Two equal gears pass the twist drive round the side of a robot's wrist, with an idler between them. Each sits on the end of a bevel gear's shaft. Zero is the outer face of that shaft's bearing.

- Idler: 34 teeth, module 2, 20°, centre distance 59 mm, teeth from 4 to 21 mm. Backlash of each mesh about 0.12 mm.
- Shaft: ground 20 mm seat from 0 to 4 mm, neck to 15 mm, then a spline of 16 teeth, module 1, 25°, to the shaft's end at 25 mm.
- An M5 screw and a 24 mm washer on the shaft's end must clamp the gear and the bearing's inner ring, 27 mm across.
- Keeper washers reach in to a radius of 23 mm and stand 3.5 mm high.
- 33 N m at peak, 3,550 rpm, both directions.
- 3,000 gears a year.

With 34 teeth on the idler, a 59 mm centre distance leaves 25 teeth here. Peak torque puts 33 / 0.025 = 1,320 N on a 16 mm face, which calls for hardened teeth: 16MnCr5, turned, broached, hobbed, case-hardened and ground.

The teeth start 5 mm from the bearing and so pass the keepers with 1.5 mm to spare. A 27 mm hub fills that gap and presses on the inner ring alone.

The first 6 mm of bore is 20.04 mm and centres on the ground seat; the spline behind it carries the torque. The gear is 25.5 mm long, half a millimetre more than the shaft, so the end washer clamps the gear before it can touch the shaft. Each tooth is thinned by 0.06 mm, half of the mesh's backlash.

CAD program (FreeCAD, mm):

```python
"""Side gear. The outer face of the shaft's bearing, the brief's zero, lies at z = 78; z rises toward the shaft's end."""

import math
import FreeCAD as App
import Part
from FreeCAD import Vector

CHAMFER = 0.5
PLAY = 0.04  # between ground faces that slide together


def polar(r, angle):
    return Vector(r * math.cos(math.radians(angle)), r * math.sin(math.radians(angle)), 0)


class Spur:
    """thinning: half of a mesh's backlash. The flanks are ground after hardening, to ISO 1328 grade 5, for up to 20 m/s."""
    pressure_angle = 20

    def __init__(self, module, teeth, start, end, thinning=0.08):
        self.module = module
        self.teeth = teeth
        self.start = start
        self.end = end
        self.thinning = thinning


class Spline:
    """A side-fitting involute spline."""
    module = 1
    pressure_angle = 25

    def __init__(self, teeth, start, end):
        self.teeth = teeth
        self.start = start
        self.end = end


SPLINE_TEETH = {"twist": 16}
MITRE_HUB = 78
MITRE_NECK = 82
MITRE_END = 103
MITRE_SOCKET = Spline(SPLINE_TEETH["twist"], MITRE_NECK + 2, MITRE_END + 0.5)
SIDE_TEETH = Spur(2, 25, 83, 99, thinning=0.06)


def revolved(corners):
    """A solid about z from corners (radius, z)."""
    # the seam lies on -x, in a gap of the gear and of the spline
    points = [Vector(-r, 0, z) for r, z in corners]
    face = Part.Face(Part.makePolygon(points + points[:1]))
    return face.revolve(Vector(0, 0, 0), Vector(0, 0, 1), 360)


def half_tooth(gear, teeth, r, thinning):
    """Half the angle that an involute tooth takes at radius r."""
    alpha = math.radians(gear.pressure_angle)
    roll = math.acos(min(gear.module * teeth / 2 * math.cos(alpha) / r, 1))
    return math.degrees((math.pi * gear.module / 2 - thinning) / (gear.module * teeth) + math.tan(alpha) - alpha - math.tan(roll) + roll)


def teeth_outline(gear, dedendum, addendum, thinning):
    """Involute teeth all round; one stands on +x."""
    m, z = gear.module, gear.teeth
    root, tip = m * (z / 2 - dedendum), m * (z / 2 + addendum)
    base = m * z / 2 * math.cos(math.radians(gear.pressure_angle))
    foot = base if base > root + 0.1 else root
    edges = []
    for k in range(z):
        rising, falling, following = ([polar(r, (k + later) * 360 / z + side * half_tooth(gear, z, r, thinning)) for r in (root, foot, m * z / 2, tip)]
                                      for later, side in ((0, -1), (0, 1), (1, -1)))
        if foot > root:
            edges.append(Part.makeLine(rising[0], rising[1]))
        edges.append(Part.Arc(rising[1], rising[2], rising[3]).toShape())
        edges.append(Part.makeLine(rising[3], falling[3]))
        edges.append(Part.Arc(falling[3], falling[2], falling[1]).toShape())
        if foot > root:
            edges.append(Part.makeLine(falling[1], falling[0]))
        edges.append(Part.makeLine(falling[0], following[0]))
    return Part.Wire(edges)


def toothed(gear, dedendum, addendum, thinning):
    """A toothed bar from the gear's start to its end."""
    face = Part.Face(teeth_outline(gear, dedendum, addendum, thinning))
    face.translate(Vector(0, 0, gear.start))
    return face.extrude(Vector(0, 0, gear.end - gear.start))


def hob(gear):
    """The gaps of a spur gear."""
    disc = Part.makeCylinder(gear.module * (gear.teeth / 2 + 2), gear.end - gear.start, Vector(0, 0, gear.start))
    return disc.cut(toothed(gear, 1.25, 1.05, gear.thinning))


hub = 27 / 2
tip = SIDE_TEETH.module * (SIDE_TEETH.teeth + 2) / 2
seat = (20 + PLAY) / 2
bore = (MITRE_SOCKET.teeth - 1) / 2

outer = [
    (hub - CHAMFER, MITRE_HUB),
    (hub, MITRE_HUB + CHAMFER),
    (hub, SIDE_TEETH.start),
    (tip - CHAMFER, SIDE_TEETH.start),
    (tip, SIDE_TEETH.start + CHAMFER),
    (tip, SIDE_TEETH.end - CHAMFER),
    (tip - CHAMFER, SIDE_TEETH.end),
    (hub, SIDE_TEETH.end),
    (hub, MITRE_SOCKET.end - CHAMFER),
    (hub - CHAMFER, MITRE_SOCKET.end),
]
inner = [
    (seat + CHAMFER, MITRE_HUB),
    (seat, MITRE_HUB + CHAMFER),
    (seat, MITRE_SOCKET.start),
    (bore + CHAMFER, MITRE_SOCKET.start),
    (bore, MITRE_SOCKET.start + CHAMFER),
    (bore, MITRE_SOCKET.end - CHAMFER),
    (bore + CHAMFER, MITRE_SOCKET.end),
]

gear = revolved(outer + inner[::-1])
gear = gear.cut(toothed(MITRE_SOCKET, 0.6, 1.15, 0))
gear = gear.cut(hob(SIDE_TEETH))

result = gear
Part.show(result)
```
